Please design the lid that closes the underside of a drone's rear arm. One part must fit both the left and the right arm, so we need 400,000 a year.

Datum: the rotor axis, and the arm's lower edge as z = 0, with x outward. The arm's edge is a 22 mm circle round the rotor axis, blended by 9 mm radii into a beam 10.4 mm wide that runs inward; the lid ends at x −53. The arm's walls are 1 mm thick, but inward of x −43 one of them, on opposite sides in the left and the right arm, is 1.9 mm thick from z +1.4 up. It has bosses for 1.4 mm screws at (−7.9, ±5.6) and (−45, 0).

Inside, a motor of 8 × 16 mm lies along x from −24.9 to −8.9, with its axis at z +4.9. It weighs 4 g, is bonded in, and sheds about 2.7 W in hover, so air must pass. A gear of 15.5 mm turns round the rotor axis, its hub ending at z +1.0. Behind the motor two leads run along the beam. Lift goes through the arm, not through the lid.

Little force reaches this lid. It has to locate itself, support the motor and let air through. A flat ABS moulding 1 mm thick does that, and its outline and screws are symmetrical about the arm, so one mould serves both sides.

Low lips, 1.2 mm high, stand 0.1 mm inside the arm's walls and place the lid before the screws go in. Along the beam they stop 1 mm short of the motor. Under the gear the floor stays flat, which leaves about 1 mm under the hub.

Two saddles, bored 8.04 mm, reach up under the can. They clear it by only 0.02 mm, which leaves room for no more than a film of adhesive. Six slots of 4 × 1.3 mm lie before, between and behind them, so that the saddles don't block the air.

The edge slopes in by 8 degrees toward the outside. A small nub, 2 mm high, stands under the pod.

CAD program (CadQuery, mm):

```python
"""Rear arm cover. Z = 0 is the arm's top, so the brief's datum, the arm's lower edge, lies at Z = -10."""

import math
import cadquery as cq

WALL = 1.0
SHELL_WALL = 1.2
RIB = 1.0
PLAY = 0.1
SMALL_SCREW = 1.4
REACH = 67  # hinge to rotor along the arm
ARM_W = 10.4
ARM_H = 10
BAND_R = 11
BAND_BLEND = 9
VENTS_X, VENT_Y, VENT_SIZE = (-12.4, -17.7, -23), 2.1, (4, 1.3)
COVER_END = 14  # from the hinge
COVER_SCREWS = [(-7.9, 5.6), (-7.9, -5.6), (-45, 0)]
NUB_AT, NUB_D, NUB_H = (-2, 7.6), 2, 2
MOTOR_D = 8
MOTOR_LONG = 16
MOTOR_X, MOTOR_Z = -8.9, -5.1
CRADLE_D = MOTOR_D + 0.04  # the can runs warm, so it is bedded in silicone adhesive


def lean(height, draft):
    return abs(height) * math.tan(math.radians(draft))


def arm_plan(z, inset=0.0):
    """The cover's outline at height z, pod and beam, moved in by inset."""
    pod, half, blend = BAND_R - inset, ARM_W / 2 - inset, BAND_BLEND + inset
    y = half + blend  # centre of the blend
    x = -math.sqrt((pod + blend) ** 2 - y**2)
    k = pod / (pod + blend)
    return (
        cq.Workplane(origin=(0, 0, z))
        .moveTo(end + inset, -half)
        .lineTo(x, -half)
        .tangentArcPoint((x * k, -y * k), relative=False)
        .threePointArc((pod, 0), (x * k, y * k))
        .tangentArcPoint((x, half), relative=False)
        .lineTo(end + inset, half)
        .close()
        .val()
    )


end = COVER_END - REACH
inner = ARM_W / 2 - WALL - PLAY
floor = cq.Workplane(origin=(0, 0, -ARM_H))

cover = cq.Workplane(
    obj=cq.Solid.makeLoft([arm_plan(-ARM_H), arm_plan(-ARM_H - WALL, lean(WALL, 8))], True)
)

# Locating lips, motor saddles and vents
lip_r = BAND_R - WALL - PLAY
pod_lips = (
    floor.circle(lip_r)
    .circle(lip_r - RIB)
    .extrude(1.2)
    .intersect(floor.center(-4.5 + 9.5 / 2, 0).rect(9.5, 30).extrude(1.2))
)
lip_long = MOTOR_X - MOTOR_LONG - 1.5 - end
beam_lips = (
    floor.pushPoints([(end + 0.5 + lip_long / 2, way * (inner - SHELL_WALL / 2)) for way in (1, -1)])
    .rect(lip_long, SHELL_WALL)
    .extrude(1.2)
)
cradle = cq.Workplane("YZ", origin=(0, 0, MOTOR_Z)).circle(CRADLE_D / 2).extrude(-30)
saddles = (
    floor.pushPoints([((a + b) / 2, 0) for a, b in zip(VENTS_X, VENTS_X[1:])])
    .rect(SHELL_WALL, 6)
    .extrude(2.3)
    .cut(cradle)
)
cover = cover.union(pod_lips).union(beam_lips).union(saddles)

vents = (
    floor.pushPoints([(x, way * VENT_Y) for x in VENTS_X for way in (1, -1)])
    .slot2D(*VENT_SIZE)
    .extrude(-WALL)
)
screws = floor.pushPoints(COVER_SCREWS).circle(SMALL_SCREW / 2 + PLAY).extrude(-WALL)
cover = cover.cut(vents).cut(screws)

nub_long = NUB_H + WALL / 2
nub = cq.Solid.makeCone(
    NUB_D / 2,
    NUB_D / 2 + lean(nub_long, 15),
    nub_long,
    cq.Vector(*NUB_AT, -ARM_H - WALL - NUB_H),
)
cover = cover.union(cq.Workplane(obj=nub))

result = cover
```
